- Frame of a hinged lid over a pool robot's filter. It carries a clear window.
- Datum: robot's centre at floor level; x across, y along (front negative), z up. The skin follows the body's dome.
- Hinge: fixed 4 mm bars at y -73.5, z 273, from x ±4.5 to ±41.5, on necks 11 mm wide at x ±13 and ±31. The lid opens 128°. The bars arrive from above at assembly.
- Window: 2 mm thick, flush. Clips at (0, -74), (±90, -74), (±184, -122) and (±120, -170.5); screws at (±48, -75.6).
- Latch: up to 108 mm wide, in the body below. Its hook holds down at z 174 and reaches out to y -189.8.
- Body seam below: z 159 at the front.
- Upper shell beside the lid: its edge runs through (±147, -67.5), (±196, -99.5) and (±220, -119.5), taken at z 185.
- Loads: 20 N at the lower edge when open, 167 mm from the hinge; about 4 N lifting at the latch when shut.
- Sun and pool water. 40,000 a year.

Sun and a double-curved skin lead to moulded ASA with a 2.6 mm wall. The window sits in a bed 2.1 mm deep, on a ledge about 11 mm wide, with holes and catch ribs for its clips.

The hinge needs no loose pin. A beam 108 mm long has grooves 4.3 mm wide that open upward. The fixed bars enter from above, and the window then closes the grooves. Open grooves also come out of the mould without slides. Slots through the beam clear the four necks.

20 N on the open lid makes 20 x 0.167 = 3.3 N m at the hinge. So the beam reaches down to z 268.8, and the window is screwed to it at both ends.

At the front a lip 28 mm wide and 2.2 mm thick has its top at z 174, just under the latch's hook. It is an undercut, freed by a slide in the core. A raised brow arches over the latch.

The model, in FreeCAD:

```python
"""Lid frame."""

import math

import FreeCAD as App
import Part
from FreeCAD import Vector

WALL = 2.6  # shells
DRAFT = 0.7
SHUT_OFF = 3.5  # lean of an edge along which the mould's halves shut on each other
SEAM = 0.4  # gap between two shells
HOOK_SLOT = 3.2  # the slot that moulds each barb
CROWN_Z, DOME_RX, DOME_RY = 291, 520, 235
HALF_W, HALF_L, SIDE_R, FRONT_R, CORNER_R, EDGE_R = 212, 195, 740, 1100, 32, 10
SKIRT_Z = 150  # height at which these plan sizes hold
SEAM_LINE = [(43, 176, 8), (71, 206, 1), (115, 193, 150), (174, 159, 40), (230, 159)]
SHELL_EDGE = [(140, 61.5), (147, 67.5), (196, 99.5), (220, 119.5)]
EDGE_Z, LID_TOP, LID_GAP = 185, -69.05, 0.25  # height at which that edge holds, the lid's straight top edge, and the gap at its sides
FLANK_EDGE, PARTING_LEAN = (196, 216), 5  # there it runs up the flank, and the moulds part aslant across it
WINDOW = [(147, -68.2, 2), (195, -99.8, 3), (186, -134, 120), (171, -168.5, 18), (125, -175.5, 300), (78, -180, 6), (50, -154, 12)]
WINDOW_T, LEDGE_W = 2, 11
BED_RIM_R = 0.4  # blunts the rim of the window's bed where the dome is steep
BROW_AT, BROW_R, BROW_ARCH, BROW_LEAN, BROW_BLEND = (0, -169.6, 188.5), 24, 310, 22, 25  # the wave over the latch
WINDOW_HOOKS = [(0, -74, 0, 10.3), (90, -74, 180, 9), (-90, -74, 0, 9), (184, -122, 140, 11), (-184, -122, 40, 11), (120, -170.5, 100, 12), (-120, -170.5, 80, 12)]  # each under a slot
HINGE_Y = -73.5
HINGE_Z = 273
HINGE_D = 4
HINGE_BAR = (4.5, 41.5)
NECKS = (-31, -13, 13, 31)
NECK_T = 11
WINDOW_SCREWS, HINGE_BEAM_X, HINGE_BEAM_Z = [(s * 48, -75.6) for s in (1, -1)], 54, HINGE_Z - 4.2
LATCH_Y = -180.5
LATCH_Z = 143
LATCH_TILT = 9.5
LATCH_OUTLINE = [(51, -4.5, 7), (54, 16, 15), (50.5, 26.5, 6), (20, 28.5, 200)]
LATCH_GAP = 0.3
LIP_Z, LIP_Y = 174, -187.8  # the lid's catch

XY = App.Placement()
XZ = App.Placement(Vector(0, 0, 0), App.Rotation(Vector(1, 0, 0), 90))
YZ = App.Placement(Vector(0, 0, 0), App.Rotation(Vector(1, 1, 1), 120))


def tan(degrees):
    return math.tan(math.radians(degrees))


def polar(r, degrees):
    return r * math.cos(math.radians(degrees)), r * math.sin(math.radians(degrees))


def both(half):
    """A half outline and its mirror image."""
    return [*half, *[(-p[0], *p[1:]) for p in reversed(half)]]


def oblong(u, v, radius=0, at=(0, 0)):
    """The corners of a rectangle, from its half sizes."""
    return [(at[0] + a * u, at[1] + b * v, radius) for a, b in ((1, -1), (1, 1), (-1, 1), (-1, -1))]


def outline(corners, plane=XY, height=0.0, inset=0.0):
    """The closed wire through corners (u, v) or (u, v, radius) at a height over the plane, moved in by inset."""
    points = [Vector(c[0], c[1], 0) for c in corners]
    hand = math.copysign(1, sum(a.cross(b).z for a, b in zip(points, points[1:] + points[:1])))
    turns = []
    for k, corner in enumerate(corners):
        come = (points[k] - points[k - 1]).normalize()
        go = (points[(k + 1) % len(points)] - points[k]).normalize()
        bend = math.atan2(come.cross(go).z, come.dot(go))
        inward = Vector(0, 0, hand).cross(come + go).normalize()
        at = points[k] + inward * (inset / math.cos(bend / 2)) + Vector(0, 0, height)
        radius = max(corner[2] - inset * hand * math.copysign(1, bend), 0.3) if len(corner) > 2 and corner[2] else 0
        leg = radius * math.tan(abs(bend) / 2)
        middle = at + (go - come).normalize() * (radius * (1 / math.cos(bend / 2) - 1))
        turns.append((plane.multVec(at - come * leg), plane.multVec(middle), plane.multVec(at + go * leg), radius))
    edges = []
    for (start, middle, end, radius), following in zip(turns, turns[1:] + turns[:1]):
        if radius:
            edges.append(Part.Arc(start, middle, end).toShape())
        edges.append(Part.LineSegment(end, following[0]).toShape())
    return Part.Wire(edges)


def prism(corners, plane, start, end, inset=0.0, draft=0.0):
    """An outline extruded from start to end along the plane's normal; it narrows by the draft on its way."""
    first = outline(corners, plane, start, inset)
    if not draft:
        return Part.Face(first).extrude(plane.Rotation.multVec(Vector(0, 0, end - start)))
    return Part.makeLoft([first, outline(corners, plane, end, inset + abs(end - start) * tan(draft))], True, True)


def sharp_edges(part, where, turn=30):
    """The edges at which a part's skin turns by more than an angle, by the place of their middle."""
    found = []
    for edge in part.Edges:
        if edge.Length < 1e-6:
            continue
        at = edge.valueAt(edge.getParameterByLength(edge.Length / 2))
        if not where(at):
            continue
        normals = [face.normalAt(*face.Surface.parameter(at)) for face in part.ancestorsOfType(edge, Part.Face)]
        if len(normals) == 2 and math.degrees(normals[0].getAngle(normals[1])) > turn:
            found.append(edge)
    return found


def snap(place, width, catch):
    """For a snap hook that reaches down from place, barb toward +X: the mate's hole and catch rib.
    The hole tapers, so that the blades which mould barb and catch shut at an angle."""
    hole = prism(oblong(HOOK_SLOT, width, at=(0.04 - HOOK_SLOT, 0)), place, -catch - 0.1, 8, draft=-0.6)
    hole = hole.common(prism(oblong(HOOK_SLOT - 0.9, width / 2 - 0.25), place, -catch - 0.1, 8, draft=-SHUT_OFF))
    rib = prism(oblong(1.4, width / 2 + 1, at=(1, 0)), place, 8, 0.05 - catch, draft=1)
    return hole, rib


def dome(inset=0.0):
    base, axis = Vector(0, 0, CROWN_Z - DOME_RX), Vector(0, 1, 0)
    r, z, reach = DOME_RY - inset, CROWN_Z - DOME_RY, 68
    rise, y = polar(r, reach)
    crown = Part.BezierCurve()  # a true arc
    crown.setPoles([Vector(0, -y, z + rise), Vector(0, 0, z + r * r / rise), Vector(0, y, z + rise)])
    crown.setWeight(2, rise / r)
    sides = Part.makePolygon([Vector(0, y, z + rise), Vector(0, y, -inset), Vector(0, -y, -inset), Vector(0, -y, z + rise)])
    section = Part.Face(Part.Wire([crown.toShape(), *sides.Edges]))
    section.rotate(base, axis, -45 - inset)
    return section.revolve(base, axis, 90 + 2 * inset)


def dome_z(x, y):
    return CROWN_Z - DOME_RX + math.sqrt((DOME_RX - DOME_RY + math.sqrt(DOME_RY ** 2 - y * y)) ** 2 - x * x)


def plan(z, half_w, half_l, side_r, inset):
    """The body seen from above: two flanks, two ends and four corners, all tangent arcs."""
    flank, end = Vector(half_w - side_r, 0, z), Vector(0, half_l - FRONT_R, z)
    span, a, b = (end - flank).Length, side_r - CORNER_R, FRONT_R - CORNER_R
    along, way = (a * a - b * b + span * span) / 2 / span, (end - flank).normalize()
    centre = flank + way * along + Vector(0, 0, 1).cross(way) * math.sqrt(a * a - along * along)
    u, v = (centre - flank).normalize(), (centre - end).normalize()
    p, q, r = [centre + w * (CORNER_R - inset) for w in (u, (u + v).normalize(), v)]

    def at(point, sx, sy):
        return Vector(sx * point.x, sy * point.y, z)

    edges = []
    for s in (1, -1):
        for arc in ((at(p, s, -s), Vector(s * (half_w - inset), 0, z), at(p, s, s)),
                    (at(p, s, s), at(q, s, s), at(r, s, s)),
                    (at(r, s, s), Vector(0, s * (half_l - inset), z), at(r, -s, s)),
                    (at(r, -s, s), at(q, -s, s), at(p, -s, s))):
            edges.append(Part.Arc(*arc).toShape())
    return Part.Wire(edges)


def hull(inset=0.0):
    """Upper shell and lids as one solid."""
    body = Part.makeLoft([plan(z, HALF_W, HALF_L, SIDE_R, inset + (z - SKIRT_Z) * tan(1)) for z in (SKIRT_Z, 300)], True, True)
    body = body.common(dome(inset))
    crown = max(body.Faces, key=lambda f: f.CenterOfMass.z)
    return body.makeFillet(EDGE_R - inset, crown.Edges)


def below_seam(lift=0.0):
    return prism([(-230, 100), *both([(y, z + lift, *r) for y, z, *r in SEAM_LINE[::-1]])[::-1], (230, 100)], YZ, -260, 260)


LATCH_PLACE = App.Placement(Vector(0, LATCH_Y, LATCH_Z), App.Rotation(Vector(1, 0, 0), LATCH_TILT))


def latch_notch(gap=LATCH_GAP):
    """In the lid; the latch's top edge rises as it is pushed."""
    plane = LATCH_PLACE * App.Placement(Vector(0, 0, 0.3), App.Rotation()) * XZ
    return prism(both(LATCH_OUTLINE), plane, 0, 25, -gap)


def shell_plan(inset=0.0, turn_z=None):
    """Its edges lean inward; or, turned about a height, outward."""
    draft, shift = (-0.6, 2 * (turn_z - EDGE_Z) * tan(0.6)) if turn_z else (0.6, 0)
    return prism(both([(x, -y) for x, y in SHELL_EDGE] + SHELL_EDGE[::-1]), XY, 150, 300, inset + shift - (EDGE_Z - 150) * tan(draft), draft)


def parting_cone(depth, level):
    """It lies so deep under the flank at that level. An edge of shell or lid is drafted toward the cavity outside it, and toward the core inside it."""
    return Part.makeLoft([plan(z, HALF_W, HALF_L, SIDE_R, depth + (level - SKIRT_Z) * tan(1) + (z - level) * tan(PARTING_LEAN)) for z in (170, 300)], True, True)


LID_PARTING = (0, FLANK_EDGE[0])


def window_plan(inset=0.0):
    return prism(both(WINDOW), XY, 160, 300, inset)


def window_snaps():
    return [snap(App.Placement(Vector(x, y, dome_z(x, y)), App.Rotation(Vector(0, 0, 1), turn)), 6, catch) for x, y, turn, catch in WINDOW_HOOKS]


def lid_plan():
    """Its side edges lean with the shell's."""
    return Part.makeBox(436, LID_TOP + 215, 148, Vector(-218, -215, 151)).cut(shell_plan(-LID_GAP))


def lid(inset=0.0):
    """The lid as one solid, with a brow over the latch and the window's bed sunk into it."""
    origin = Vector(0, 0, 0)
    section = Part.Face(Part.Wire([Part.makeCircle(BROW_R - inset, Vector(-BROW_ARCH, 0, 0))]))
    section.rotate(origin, Vector(0, 1, 0), 90 - 20)  # the tube's seam stays on its underside
    brow = section.revolve(origin, Vector(0, 1, 0), 40)
    brow.translate(Vector(0, 0, -BROW_ARCH))
    brow.rotate(origin, Vector(1, 0, 0), BROW_LEAN)
    brow.translate(Vector(*BROW_AT))
    body = hull(inset).fuse(brow)
    wave = min([f for f in body.Faces if isinstance(f.Surface, Part.Toroid)], key=lambda f: f.CenterOfMass.y)
    body = body.makeFillet(BROW_BLEND + inset, wave.Edges)
    bed = [(WINDOW[0][0] - 20, -40), (215, -85), *WINDOW[1:]]
    return body.cut(prism(both(bed), XY, 160, 300, -0.3 - inset).cut(dome(WINDOW_T + 0.1 + inset * 0.9)))


def hinge_groove(side):
    r, (start, end) = HINGE_D / 2 + 0.15, HINGE_BAR
    return prism([(HINGE_Y - r, HINGE_Z - r, r - 0.05), (HINGE_Y + r, HINGE_Z - r, r - 0.05), (HINGE_Y + r + 0.2, 290), (HINGE_Y - r - 0.2, 290)], YZ, side * (start - 0.3), side * (end + 0.3))


WINDOW_BOSS = 5.8

frame = lid()
frame = frame.makeFillet(BED_RIM_R, sharp_edges(frame, lambda at: at.y < LID_TOP and at.z > dome_z(at.x, at.y) - 1.5, turn=100))
frame = frame.cut(lid(WALL))
frame = frame.cut(below_seam(SEAM))
frame = frame.common(lid_plan())
frame = frame.cut(shell_plan(-LID_GAP, turn_z=FLANK_EDGE[0] - 1).cut(parting_cone(*LID_PARTING)))
frame = frame.cut(window_plan(LEDGE_W))
frame = frame.cut(latch_notch())
frame = frame.fuse(Part.makeBox(28, 5.4, 2.2, Vector(-14, LIP_Y - 5.4, LIP_Z - 2.2)))  # the latch catches on this lip

# a beam with grooves for the hinge bars, which the window closes
beam = prism(oblong(HINGE_BEAM_X, 6.3, at=(0, HINGE_Y - 2.1)), XY, 285, HINGE_BEAM_Z, draft=DRAFT)
frame = frame.fuse(beam.common(dome(WINDOW_T + 1)))
frame = frame.cut([hinge_groove(s) for s in (1, -1)] + [prism(oblong(NECK_T / 2 + 0.3, 7.7, at=(x, HINGE_Y + 3)), XY, 260, 290, draft=-DRAFT) for x in NECKS])

boss_r, boss_h = WINDOW_BOSS / 2 + 0.1, 290 - HINGE_BEAM_Z
frame = frame.cut([Part.makeCone(boss_r, boss_r + boss_h * tan(1), boss_h, Vector(x, y, HINGE_BEAM_Z)) for x, y in WINDOW_SCREWS])

snaps = window_snaps()
frame = frame.fuse([rib.common(dome(WINDOW_T + 1)) for _, rib in snaps[1:]])
frame = frame.cut([hole for hole, _ in snaps])

result = frame.removeSplitter()
Part.show(result)
```
